This member forms the front upper edge of a placement machine's base, between end panels whose inner faces lie at x = ±1,033.5 mm from mid-length, and it rests on legs at x = 0 and ±983.5. Cross members 100 mm high meet its inner side at x = -597.5, -147.5, 72.5 and 522.5, each with up to 0.6 kN, and unloaded ones at ±983.5; covers are held to it by M5 screws: on the outer side, 21 mm below the top, at x = ±195, ±585 and ±975; on the top, 17.5 mm in from the outer side at x = -797.5, -417.5, -37.5, 342.5 and 722.5; and on the top again, 48.5 and 76.5 mm in, at x = ±808 and ±838. Sixty are needed a year, for dry factories.

The cross members are 100 mm high, so a 100 x 100 x 5 mm box tube in S235 meets them face to face for welding. Its longest span is 983.5 mm between legs. Two loaded cross members meet it there, a = 386 and 147.5 mm from the nearer leg. With 0.6 kN each, its middle bends 600 x Σa(3 x 983.5² - 4a²) / (48 x 210,000 x 2.7 million) = 0.03 mm.

It is sawn to 2,063 mm, so each end stands 2 mm back from the end panel and cannot push it out. The ends stay open, and no vent is needed.

All 19 cover screws go into M5 threads cut straight into the 5 mm wall. That is one diameter of thread, enough for sheet covers, and it saves loose nuts inside a tube where no hand reaches. The holes are drilled in a jig, since several covers must find them.

The model, in FreeCAD:

```python
"""Front top tube."""

import FreeCAD as App
import Part
from FreeCAD import Vector

Y = Vector(0, 1, 0)
Z = Vector(0, 0, 1)


def both(value, about=0):
    return about - value, about + value


def row(pitch, count, about=0):
    return tuple(about + pitch * (k - (count - 1) / 2) for k in range(count))


def grid(xs, ys, zs):
    """Every point of the given x, y and z values; each is one number or several."""
    xs, ys, zs = ((v if isinstance(v, (tuple, list)) else (v,)) for v in (xs, ys, zs))
    return [Vector(x, y, z) for x in xs for y in ys for z in zs]


END, SIDE = 1035, 955  # half the base's length and width
BASE_TOP = 655
PANEL = 1.5
TUBE, TUBE_WALL, TUBE_R = 100, 5, 10  # frame
TUBE_BACK = 2  # open tube ends stand back from the panels' bends
POST_X, POST_Y = END - PANEL - TUBE / 2, SIDE - PANEL - TUBE / 2  # middle of the outer tubes
NEAR_DEPTH, FAR_DEPTH = 175, 100  # the two portals
MID_X = (FAR_DEPTH - NEAR_DEPTH) / 2  # middle of the hoods and of the gantry
SIDE_SCREW_X, SIDE_SCREW_Z = row(390, 6), (148, 634)
PORTAL_FOOT_Y = (862, 920)
PORTAL_BOLTS = grid((808, 838), both(14, sum(PORTAL_FOOT_Y) / 2), BASE_TOP)
SILL_SCREW_X = row(380, 5)
SILL_SCREW_Y = 936


def drill(points, way, d, deep):
    """Holes whose mouths lie at the points and look along way. A tapped hole has its thread's major diameter."""
    return [Part.makeCylinder(d / 2, deep, p, -way) for p in points]


def round_bar(wide, high, radius, span):
    """A bar along x with round long edges."""
    bar = Part.makeBox(span[1] - span[0], wide, high, Vector(span[0], -wide / 2, -high / 2))
    long_edges = [e for e in bar.Edges if e.BoundBox.XLength > 1]
    return bar.makeFillet(radius, long_edges)


def box_tube(wide, high, wall, radius, span):
    """Hollow section along x, EN 10219."""
    outside = round_bar(wide, high, radius, span)
    inside = round_bar(wide - 2 * wall, high - 2 * wall, radius - wall, span)
    return outside.cut(inside)


def top_side_tube(side):
    tube = box_tube(TUBE, TUBE, TUBE_WALL, TUBE_R, both(POST_X - TUBE_BACK + TUBE / 2))
    holes = drill(grid(SIDE_SCREW_X, side * TUBE / 2, SIDE_SCREW_Z[1] - BASE_TOP + TUBE / 2), Y * side, 5, TUBE_WALL)
    holes += drill(grid([MID_X + x for x in SILL_SCREW_X], side * (SILL_SCREW_Y - POST_Y), TUBE / 2), Z, 5, TUBE_WALL)
    holes += drill([Vector(end * p.x, side * (p.y - POST_Y), TUBE / 2) for p in PORTAL_BOLTS for end in (-1, 1)], Z, 5, TUBE_WALL)
    return tube.cut(holes)


result = top_side_tube(-1)
Part.show(result)
```
